The left wrist of a social robot needs a cover for its front half, the side that a seated person sees. Dimensions run from the wrist's pivot, on the forearm's centre line. The forearm's cover ends 38 mm above, with an outline 84 mm wide and 83 mm deep; a hand guard begins 14.5 mm below. The wrist and this cover turn under the forearm's cover, 90 degrees one way and 120 the other. Inside, a servo fills the space from 33 mm inboard to 1 mm outboard, 14.25 mm to the front and up to 35 mm above the pivot. A metal leg and the guard's tab, both 30 mm deep, reach 39 mm outboard; a second leg and its screw heads reach 36.4 mm inboard. The palm hangs outboard of the servo, from 1.5 to 32.5 mm, is 37.4 mm deep and swings 45 degrees to front and rear. A matching rear cover is already fixed to the servo, meets this part in the plane through the centre line, and has two 2.6 mm screw holes 27 mm above the pivot, 10 and 25 mm outboard. Indoor use, 20 a year.

Left and right differ and only 20 of each are needed, so the cover is sintered in PA12, with 2 mm walls and paint.

It carries on the forearm's outline, 86 mm wide at its fullest and 42 mm deep from the seam, and is 50 mm high. That leaves 2 mm to the forearm's cover and 0.5 mm to the guard.

No screw goes in from the front. Two bosses of 7.6 mm run from the front wall back to the seam, with pilots of 1.7 mm, 8 mm deep, for thread-forming screws that come through the rear cover. Both stand outboard, because the servo leaves no room on the other side.

The bottom is open from 1 to 39.5 mm outboard, with its edge bevelled at 45 degrees, so that the palm can swing. A 2 mm floor closes the rest under the servo, and a thin outer wall still hides the metal leg. More than 16 mm in front of the seam, though, the opening stops at 33.5 mm outboard, which still clears the palm and the guard's tab by 1 mm. An opening that runs to 39.5 mm there too cuts through the rounded front corner: from the pivot down, the outer wall runs out to a knife edge 20 to 27 mm in front of the seam, too thin to sinter and sharp to the touch. With the step, the wall beside the tab is 0.8 mm at its thinnest, on the lower edge, and at the corner it ends about as blunt as the bevel.

The part in build123d (millimetres):

```python
"""Cuff front left. The origin is the shoulder's centre, with x outboard, y to the rear and z up the arm; the wrist's pivot lies at y = 14, z = -294."""

import functools
import math
from collections import namedtuple
from build123d import *

BACK = (0, 1, 0)
FRONT = (0, -1, 0)
FAR = 400  # longer than any cut
ARM_WALL = 2
Tapper = namedtuple("Tapper", "d long head pilot clear floor boss")  # thread-forming screw, and the boss that takes it
FINE = Tapper(2.2, 9.5, 4.2, 1.7, 2.6, 3, 7.6)
FOREARM_Y = 14
WRIST_Z = -294
CUFF_ROWS = [(-308, 41, -25, 53, 3.2), (-305, 42, -27, 55, 3.2), (-295, 43, -28, 56, 3.2), (-263, 43, -28, 56, 2.8), (-258, 41, -26, 54, 2.7)]
CUFF_POSTS = [(10, -267), (25, -267)]
GUARD_TAB = (30, 4)
Servo = namedtuple("Servo", "wide long deep head horn horn_h pcd horn_m case_m face_x face_y side_y side_gap")
SMALL = Servo(28.5, 46.5, 34, 11.25, 20.5, 2, 16, 2, 2.5, 11, (-8, 32), (4, 28), 12)  # XM430
THIN = 2
WRIST_FORK = 66


def around(radius, count, start=0.0):
    return [(radius * math.cos(a), radius * math.sin(a)) for a in (math.radians(start + 360 * k / count) for k in range(count))]


def peg(start, way, d, long):
    return Solid.make_cylinder(d / 2, long, Plane(start, z_dir=way))


def brick(x0, x1, y0, y1, z0, z1):
    return Solid.make_box(x1 - x0, y1 - y0, z1 - z0, Plane((x0, y0, z0)))


def cut(*tools):
    add(list(tools), mode=Mode.SUBTRACT)


def even(rows, count):
    """Rows at even steps, on curves that pass through the given ones and never overshoot them."""
    steps = [math.hypot(b[0] - a[0], max(abs(v - u) for u, v in zip(a[1:], b[1:]))) for a, b in zip(rows, rows[1:])]
    rates = [[(v - u) / h for u, v in zip(a, b)] for a, b, h in zip(rows, rows[1:], steps)]
    slopes = [rates[0], *([2 * p * q / (p + q) if p * q > 0 else 0 for p, q in zip(a, b)] for a, b in zip(rates, rates[1:])), rates[-1]]
    out = []
    for i in range(count):
        s, k = i * sum(steps) / (count - 1), 0
        while k < len(steps) - 1 and s > steps[k]:
            s, k = s - steps[k], k + 1
        t, h = s / steps[k], steps[k]
        out.append([(1 + 2 * t) * (1 - t) ** 2 * a + t * (1 - t) ** 2 * h * p + t * t * (3 - 2 * t) * b + t * t * (t - 1) * h * q for a, b, p, q in zip(rows[k], rows[k + 1], slopes[k], slopes[k + 1])])
    return out


def slope_at(rows, k, column):
    a, b = rows[max(k - 1, 0)], rows[min(k + 1, len(rows) - 1)]
    return (b[column] - a[column]) / (b[0] - a[0])


def ring_through(points):
    return Wire([Edge.make_spline(points, periodic=True, parameters=list(range(len(points) + 1)))])


def oval(z, half, front, back, full, keel=0.0):
    """One level section of a cover; keel draws its front out to a faint crease."""
    points = []
    for c, s in around(1, 24, -90 if keel else 90):
        r = (abs(c) ** full + abs(s) ** full) ** (-1 / full)
        points.append(Vector(half * r * c, (front + back) / 2 + (back - front) / 2 * r * s, z))
    if not keel:
        return ring_through(points)
    points[0] -= Vector(0, keel, 0)
    return Wire([Edge.make_spline(points + points[:1], parameters=list(range(25)))])


def skin(rows, wall=0.0, low=-1.0, top=-1.0, count=16, keel=0.0):
    """A smooth body through rows. With wall, the room inside it, which ends low and top short of its ends (past them, if negative)."""
    rows = even(rows, count)
    if wall:
        rows = [[r[0], *(r[i] + way * wall * math.hypot(1, slope_at(rows, k, i)) for i, way in ((1, -1), (2, 1), (3, -1))), r[4]] for k, r in enumerate(rows)]
        first, last = rows[0][0] + low, rows[-1][0] - top
        rows = [rows[0], *(r for r in rows[1:-1] if first + 0.5 < r[0] < last - 0.5), rows[-1]]
        rows[0][0], rows[-1][0] = first, last
    return Solid.make_loft([oval(*r, keel) for r in rows])


def posts(spots, part_y, screw, rib=False):
    """Bosses for the screws that draw two half covers together from behind; a rib ties a short one to the side wall."""
    reach = screw.long if rib else FAR
    return [peg((x, part_y - reach, z), BACK, screw.boss, reach + FAR) for x, z in spots] + [
        brick(*sorted((x, math.copysign(FAR, x))), part_y - reach + 1, part_y + reach, z - 1.25, z + 1.25) for x, z in spots if rib]


def front_half(part_y, spots, screw):
    split(bisect_by=Plane((0, part_y, 0), z_dir=FRONT))
    cut(*(peg((x, part_y, z), FRONT, screw.pilot, screw.long - screw.floor + 1.5) for x, z in spots))


def side_screws(servo, row):
    """Across and along a servo whose body points down from its axis: one row of its side holes."""
    return [(s * servo.side_gap / 2, -servo.side_y[row]) for s in (-1, 1)]


CUFF_SCREWS = [(-WRIST_FORK / 2 + SMALL.deep / 2 + x, WRIST_Z - z) for x, z in side_screws(SMALL, 1)]


@functools.cache
def cuff_shell():
    with BuildPart() as room:
        add(skin(CUFF_ROWS, ARM_WALL, low=2, count=12))
        cut(*posts(CUFF_POSTS, FOREARM_Y, FINE), *(peg((x, FOREARM_Y + SMALL.wide / 2, z), BACK, 8, FAR) for x, z in CUFF_SCREWS))
    with BuildPart() as opening:  # the palm swings in it
        with BuildSketch(Plane.YZ.offset(1)):
            with Locations((FOREARM_Y, WRIST_Z)):
                Polygon((-28, 0), (28, 0), (48, -20), (-48, -20), align=None)
        extrude(amount=WRIST_FORK / 2 + THIN + GUARD_TAB[1] - 0.5)
        cut(brick(WRIST_FORK / 2 + 0.5, FAR, -FAR, FOREARM_Y - GUARD_TAB[0] / 2 - 1, -FAR, FAR))  # in front of the guard's tab it spares the rounded corner
    with BuildPart() as shell:
        add(skin(CUFF_ROWS, count=12))
        cut(room.part)
        cut(opening.part)
    return shell.part


with BuildPart() as cover:
    add(cuff_shell())
    front_half(FOREARM_Y, CUFF_POSTS, FINE)

result = cover.part
```
